Three voltage converters stand in the open on top of a robot's electronics box. They need a cover against knocks and fingers from above, behind and the sides.

Datum: the box's top, at the robot's middle; x forward.

- Converters: together from x = -79 to 43 and y = -65 to 25, 94 high. Their leads leave toward +y and go down through an opening that reaches to y = 71.
- M4 threads in the box's top at x = -70 and 35, y = ±98.
- A laptop shelf hangs 169 mm above the box. The cover must come off with the shelf in place; the way to the rear is free.
- A stop button in front, at x = 150, must stay in reach.
- The box's top ends at x = -100 and y = ±112.
- Heat inside: about 10 W.
- Ten a year.

Lifting is out: a cover over 94 mm converters needs more than twice that height, and there are 169 mm. So it slides off to the rear, and the front wall must pass over the converters. I end that wall 102 mm above the box, 8 mm over them, and let the other walls reach down.

It is folded from one piece of 1.2 mm 5052: 155 long, 170 wide and 132 high. That leaves 37 mm under the shelf. Two feet, 22 mm wide, turn outward, so the four screws are reached from above without a hand inside. The walls meet at open corners and need no welding, which suits a knock cover that carries no load.

Air enters under the front wall and leaves through 14 upright slots of 40 x 5 mm in the rear wall, about 27 cm² for 10 W. Slots 5 mm wide also keep fingers out at the back. Cut edges are broken by 0.3 mm, and the cover is brushed and painted.

The model, in CadQuery:

```python
"""Converter cover."""

import cadquery as cq

BOX_T = 1.2
COVER_X, COVER_Y, COVER_H, COVER_FOOT, COVER_MOUTH = (-95, 60), 85, 132, 22, 102
COVER_SCREWS = [(x, y) for x in (-70, 35) for y in (-98, 98)]
EDGE_BREAK = 0.3  # on cut edges that a hand meets; screw holes stay square
CLEAR = {3: 3.4, 4: 4.5, 5: 5.5, 6: 6.6, 8: 9}

(x0, x1), t = COVER_X, BOX_T
half, height, toe = COVER_Y, COVER_H, COVER_Y + COVER_FOOT

# front wall, top and back wall; the front wall ends at the mouth
ends = (
    cq.Workplane("XZ", origin=(0, half - 2 * t, 0))
    .polyline([
        (x1, COVER_MOUTH), (x1, height), (x0, height), (x0, 0),
        (x0 + t, 0), (x0 + t, height - t), (x1 - t, height - t), (x1 - t, COVER_MOUTH),
    ])
    .close()
    .extrude(2 * (half - 2 * t))
    .edges("|Y and >>Z[-2]").fillet(t)
    .edges("|Y and >Z").fillet(2 * t)
)
ends = (
    ends.edges()
    .filter(lambda e: abs(e.Length() - t) > 0.01)
    .filter(lambda e: abs(e.Center().y) > 1 or e.Center().z < COVER_MOUTH + 0.01)
    .chamfer(EDGE_BREAK)
)

# side walls and top, on two feet
sides = (
    cq.Workplane("YZ", origin=(x0 + 2 * t, 0, 0))
    .polyline([
        (toe, t), (half, t), (half, height), (-half, height), (-half, t), (-toe, t),
        (-toe, 0), (-half + t, 0), (-half + t, height - t),
        (half - t, height - t), (half - t, 0), (toe, 0),
    ])
    .close()
    .extrude(x1 - x0 - 4 * t)
)
# inside of the bends, then outside
sides = (
    sides.edges("|X")
    .filter(lambda e: abs(e.Center().y) < half + 0.01 and 0.01 < e.Center().z < height - 0.01)
    .fillet(t)
)
sides = (
    sides.edges("|X")
    .filter(lambda e: abs(e.Center().y) < half + 0.01 and not 0.01 < e.Center().z < height - 0.01)
    .fillet(2 * t)
)
sides = (
    sides.edges()
    .filter(lambda e: abs(e.Length() - t) > 0.01)
    .filter(lambda e: abs(e.Center().x - (x0 + x1) / 2) > 1 or abs(e.Center().y) > toe - 0.01)
    .chamfer(EDGE_BREAK)
)

screws = cq.Workplane("XY").pushPoints(COVER_SCREWS).circle(CLEAR[4] / 2).extrude(t)

vents = (
    cq.Workplane("YZ", origin=(x0, 0, height / 2))
    .rarray(18, 56, 7, 2)
    .slot2D(40, 5, 90)
    .extrude(t)
)

part = ends.union(sides).cut(screws).cut(vents)

# vent edges, on both faces of the back wall
result = (
    part.edges("not |X")
    .filter(lambda e: e.Center().x < x0 + t + 0.01)
    .filter(lambda e: abs(e.Center().y) < 60 and 10 < e.Center().z < 120)
    .chamfer(EDGE_BREAK)
)
```
